- Locks a large setting nut on its thread without damaging it, so the nut can be moved again and again.
- Lies in a radial hole through the nut's wall, between a steel M8 × 10 set screw and the crests of an M105 × 3 steel thread.
- The hole is 15 mm long from the nut's rim to the thread. It is tapped M8 for the outer 13 mm; the core is 6.8 mm throughout.
- The screw must end below the rim when tight.
- Half a turn of the screw must free the nut.
- Oily, indoors. 400 pieces a year.

The pad has to give way before the thread does, so it is brass, C360, which also turns cleanly. It is a plain cylinder, turned and parted from rod.

A diameter of 6.5 mm passes the 6.8 mm core with 0.15 mm all round, so the pad drops in through the tapped part and floats free once the screw is slackened. Its length is 4.5 mm. With the 10 mm screw that makes 14.5 mm, and the screw ends half a millimetre below the rim.

The end on the thread is flat and covers two pitches, since 6.5 mm is more than twice 3 mm. The other end has a 0.5 mm chamfer.

The model, in build123d:

```python
"""Lock pad. Soft brass between the lock screw and the hub's thread."""

from build123d import *

BREAK = 0.5
PAD_D, PAD_L = 6.5, 4.5
FROM_BASE = (Align.CENTER, Align.CENTER, Align.MIN)


def circles(piece, *corners):
    """The edges of a turned piece at corners given as (diameter, z)."""
    return [edge for edge in piece.edges().filter_by(GeomType.CIRCLE) for d, z in corners
            if abs(2 * edge.radius - d) + abs(edge.arc_center.Z - z) < 1e-3]


with BuildPart() as pad:
    Cylinder(PAD_D / 2, PAD_L, align=FROM_BASE)
    chamfer(circles(pad, (PAD_D, PAD_L)), BREAK)

result = pad.part
```
